The back of a floor-cleaning robot is its control panel and service side. This cover closes it.

x left of centre, z above the floor, mm.
- Its rim meets the body, 553 wide, with the top at 1,176. A steel plate 81 behind the rim backs the upper part.
- It ends at about 305, above the squeegee.
- Handle bolts M6: x ±188, z 1,062 and 1,112. Fixing screws M5: z 523, x 0 and ±170.
- Controls, 22 holes: z 1,090, x −135, −70, 0, 70. Water inlet, 22: (200, 440).
- Screen 170 × 110 at (−90, 930); scanner slot 112 × 34 at (−110, 479); dock contacts 92 × 32 at (−110, 340).
- M4 screws: screen 184 × 124 apart, dock ±65 from its middle, hose clip (145, 880). The dock's hold the contact block from outside, and pass through holes of 8 into a steel bracket behind the face.
- Sensors, 20 holes: (±205, 350). Pipes of 40: (90, 1,000), (145, 360).
- Splashes and knocks in hire use. 200 a year.

A shell 870 mm high at 200 a year is work for vacuum forming: one cheap mould and ABS, which takes knocks and needs no paint. The draw stretches 0.51 m² of sheet to about 0.68 m², so the 3 mm wall takes a 4 mm sheet: 4 × 0.51 / 0.68 = 3.0 mm on average.

The shape follows from the draw, which is 84 mm deep. The sides lean in by 18° and the top by 6°, so it leaves the mould easily. Corners of 36 mm and a 30 mm radius round the back face keep the sheet from thinning too far where it stretches most.

Every opening lies in the flat back face, so all of them are cut from one side. The foot is trimmed open at 305 mm.

The steel plate touches the inside of the face behind the handle bolts, so the bolts take the handle's pull straight to the plate, and the plastic between is only squeezed and doesn't bend. ABS creeps under a clamped bolt, so those four need checking for tightness in service.

The model, in build123d:

```python
"""Rear cover. x runs left from the centre and z up from the floor; y runs aft from the drive axle, which lies 121 ahead of the rim."""

import math
from functools import cache
from build123d import *

SIDES = (1, -1)
AFT = (0, 1, 0)
CLEAR = {3: 3.4, 4: 4.5, 5: 5.5, 6: 6.6, 8: 9}  # clearance holes, ISO 273
FLANK_X, TOE, FLANK_END, TOP_Z = 262, 3, 118, 1176
WALL = 3
SEAM = 3
LIDAR_WINDOW = (112, 34)
SONAR_D = 20
TRIM_H = 13
BACK_RIM, BACK_Y, BACK_FOOT, BACK_CORNER, BACK_EDGE, BACK_LEANS = FLANK_END + SEAM, 205, 305, 36, 30, (18, 6)  # rear cover
SHELF_Z = 545
SHELF_LIP_Z = 523
PIPE_D = 40
INLET = (90, 1000)
DRAIN = (145, 360)
LIDAR_AT = ((0, -606), (-110, 162))
LIDAR_EYE = 66
SCREEN, BUTTONS, BUTTON_Z, DOCK, REFILL, BACK_SONARS = (-90, 930, 184, 124), (-135, -70, 0, 70), 1090, (-110, 340, 130, 0), (200, 440), [(s * 205, 350) for s in SIDES]
BUTTON_D, DRAIN_CLIP_Z, DOCK_WINDOW = 22, 880, (92, 32)


def slope(degrees):
    return math.tan(math.radians(degrees))


def spot(point, way, x_dir=None):
    return Plane(origin=tuple(point), x_dir=x_dir, z_dir=tuple(way)) if x_dir else Plane(origin=tuple(point), z_dir=tuple(way))


def flank_x(y, w=0):
    return FLANK_X + y * slope(TOE) + w / math.cos(math.radians(TOE))


def grid(x, y, across, along):
    return sorted({(x + i * across / 2, y + j * along / 2) for i in SIDES for j in SIDES})


def both_halves(points):
    return [*points, *((-x, y) for x, y in points[::-1] if x)]


def winding(points):
    return math.copysign(1, sum(a[0] * b[1] - a[1] * b[0] for a, b in zip(points, [*points[1:], points[0]])))


def outline(points, radii=0):
    """A polygon with its corners rounded, as a face."""
    radii = radii if isinstance(radii, (tuple, list)) else [radii] * len(points)
    face = Face(Wire.make_polygon(points[::int(winding(points))]))
    for point, radius in zip(points, radii):
        if radius:
            face = face.fillet_2d(radius, [face.vertices().sort_by_distance(point)[0]])
    return face


def on_back(x, z, y=BACK_Y):
    return spot((x, y, z), AFT, (-1, 0, 0))


HANDLE_BOLTS = [(s * 188, z) for s in SIDES for z in (1062, 1112)]
BACK_SCREWS = [on_back(x, SHELF_LIP_Z) for x in (-170, 0, 170)]
BACK_HOLES = [*((x, z, CLEAR[6]) for x, z in HANDLE_BOLTS), *((s.origin.X, s.origin.Z, CLEAR[5]) for s in BACK_SCREWS), *((x, BUTTON_Z, BUTTON_D + 0.5) for x in BUTTONS), (*REFILL, BUTTON_D + 0.5),
              *((x, z, SONAR_D) for x, z in BACK_SONARS), *((x, z, CLEAR[4]) for x, z in [*grid(*SCREEN), (DRAIN[0], DRAIN_CLIP_Z)]), *((x, z, 8) for x, z in grid(*DOCK)),
              (*INLET, PIPE_D + 4), (*DRAIN, PIPE_D + 4)]
BACK_WINDOWS = [(*SCREEN[:2], 170, 110), (*DOCK[:2], *DOCK_WINDOW), (LIDAR_AT[1][0], SHELF_Z - LIDAR_EYE, *LIDAR_WINDOW)]


@cache
def back_body(wall):
    half, rings = flank_x(BACK_RIM, TRIM_H - 5), []
    for deep in (-5, BACK_Y - BACK_RIM - wall):
        x, high = (deep * slope(lean) + wall / math.cos(math.radians(lean)) for lean in BACK_LEANS)
        low = BACK_FOOT - 60 + deep * slope(BACK_LEANS[1]) + wall
        rings.append(Plane.XZ.offset(-BACK_RIM - deep) * outline(both_halves([(half - x, low), (half - x, TOP_Z - high)]), BACK_CORNER - wall).outer_wire())
    body = Solid.make_loft(rings, ruled=True)
    return body.fillet(BACK_EDGE - wall, body.faces().sort_by(Axis.Y)[-1].edges())


@cache
def make_rear_cover():
    with BuildPart() as cover:
        add(back_body(0))
        split(bisect_by=Plane.XZ.offset(-BACK_RIM), keep=Keep.BOTTOM)
        split(bisect_by=Plane.XY.offset(BACK_FOOT))
        add(back_body(WALL), mode=Mode.SUBTRACT)
        with BuildSketch(Plane.XZ.offset(-BACK_Y)):
            for x, z, d in BACK_HOLES:
                with Locations((x, z)):
                    Circle(d / 2)
            for x, z, wide, high in BACK_WINDOWS:
                with Locations((x, z)):
                    RectangleRounded(wide, high, 5)
        extrude(amount=2 * WALL, mode=Mode.SUBTRACT)
    return cover.part


result = make_rear_cover()
```
